We need 30,000 a year of the large gear on a toy car's rear axle. It meshes with a 10-tooth pinion, module 0.5, 20° pressure angle, profile shift 0.2, 6.2 mm over the tips, 3.65 mm across the roots and 5 mm long, for a ratio of 5 at centres of 15.25 ± 0.2 mm. The axle is a plain 2 mm steel wire, pushed through the gear by hand while the gear leans on a wooden side plate; that plate's face is 3.5 mm from the middle of the teeth. The axle drifts 0.3 mm each way. The teeth pass through a floor slot 3.6 mm wide and 27 mm long, whose lower edge is 4.9 mm above the axis, and the ground is 17 mm below the axis. Stall torque at the axle is 16 mN·m.

Wooden bearings let the centres wander by 0.2 mm, and that shapes the teeth. With an ordinary addendum the contact ratio would drop to 0.86 at 15.45 mm. I make the 50 teeth 1.35 modules high, which keeps it at 1.13. Gaps 1.25 modules deep still clear the pinion's tips at 15.05 mm. The long teeth need the pinion's deeper gaps: at 15.05 mm they clear its roots by 0.05 mm, where gaps of 1.25 modules would jam them by 0.1 mm. The gear is then 26.4 mm across and clears the ground by 3.8 mm.

The tooth force at stall is only about 1.3 N, so a plain disc 2 mm thick in moulded acetal is enough, and it has 0.8 mm on each side in the slot. The hub is 6.4 mm long and reaches within 0.3 mm of the side plate. It backs the gear while the axle is pushed in, and stops drift towards that plate before the teeth rub on the floor.

Three crush ribs grip the axle over a 2 mm land with about 40 N, which holds 40 mN·m new.

CAD program (CadQuery, mm):

```python
"""Axle gear."""

from math import acos, cos, pi, radians, sin, tan
import cadquery as cq

PLY = 2.5  # three-ply basswood modelling sheet
SIDE_Y = 22.25  # middle of each side plate
PRESS_BORE, GUIDE_BORE, LEAD_IN, RAMP = 1.9, 2.05, 0.3, 0.2  # over the ribs
BORE_RIBS, FLUTE_D, FLUTE_R = 3, 1.6, 0.4  # the ribs flow into flutes between them, which spares the hub
GEAR_GRIP = 2
HUB_D = 4.8
DRAFT, ROOT_R = 0.6, 0.4  # of the mouldings
END_PLAY = 0.6
THRUST_Y = SIDE_Y + (PLY + END_PLAY) / 2
MODULE, PRESSURE_ANGLE, THINNING = 0.5, 20, 0.04
GEAR_TEETH, GEAR_W, GEAR_Y = 50, 2, -17.5  # tooth count
GEAR_ADDENDUM = 1.35
GEAR_HUB_L = 2 * (THRUST_Y - PLY - END_PLAY + GEAR_Y)  # it meets the side plate before the teeth meet the side of the floor slot


def polar(r, angle):
    return r * cos(angle), r * sin(angle)


def lean(height):
    """How far a drafted wall moves over this height."""
    return height * tan(radians(DRAFT))


def turned(half):
    """A solid revolved about z, from the lower or upper half of its half section (radius, z), mirrored about z = 0."""
    points = half + [(r, -z) for r, z in half[::-1]]
    return cq.Workplane("XZ").polyline(points).close().revolve(360, (0, 0, 0), (0, 1, 0))


def toothed(teeth, width, addendum=1.0, dedendum=1.25):
    """An involute spur gear with round roots, one tooth on +x."""
    alpha, pitch_r = radians(PRESSURE_ANGLE), MODULE * teeth / 2
    base_r, tip_r, root_r = pitch_r * cos(alpha), pitch_r + MODULE * addendum, pitch_r - MODULE * dedendum
    thickness = MODULE * pi / 2 - THINNING
    start_r = max(base_r, root_r + MODULE / 3)

    def flank(r, middle, side):
        a = acos(min(base_r / r, 1))
        return polar(r, middle + side * (thickness / (2 * pitch_r) + tan(alpha) - alpha - tan(a) + a))

    mid_r = (start_r + tip_r) / 2
    outline = cq.Workplane("XY", origin=(0, 0, -width / 2)).moveTo(*flank(start_r, 0, -1))
    for k in range(teeth):
        middle, following = 2 * pi * k / teeth, 2 * pi * (k + 1) / teeth
        outline = (
            outline.threePointArc(flank(mid_r, middle, -1), flank(tip_r, middle, -1))
            .threePointArc(polar(tip_r, middle), flank(tip_r, middle, 1))
            .threePointArc(flank(mid_r, middle, 1), flank(start_r, middle, 1))
            .threePointArc(polar(root_r, (middle + following) / 2), flank(start_r, following, -1))
        )
    return outline.close().extrude(width)


end, hub_r = GEAR_HUB_L / 2, HUB_D / 2
root = (hub_r + lean(end), GEAR_W / 2)
hub = (
    turned([(0, end), (hub_r, end), root, (HUB_D, GEAR_W / 2)])
    .edges("%CIRCLE")
    .edges(cq.selectors.RadiusNthSelector(1))  # where the hub meets the web
    .fillet(ROOT_R)
)

# The room for a 2 mm shaft. Its land lies half-way between two lead-ins
land_r, guide_r, land = PRESS_BORE / 2, GUIDE_BORE / 2, -GEAR_GRIP / 2
bore = turned(
    [(0, -end), (guide_r + LEAD_IN, -end), (guide_r, -end + LEAD_IN), (guide_r, land - RAMP), (land_r, land)]
)

gear = (
    toothed(GEAR_TEETH, GEAR_W, addendum=GEAR_ADDENDUM)
    .union(hub)
    .cut(bore)
    .faces(">Z")
    .workplane()
    .polarArray(FLUTE_R, 0, 360, BORE_RIBS)
    .hole(FLUTE_D)
)

result = gear
```
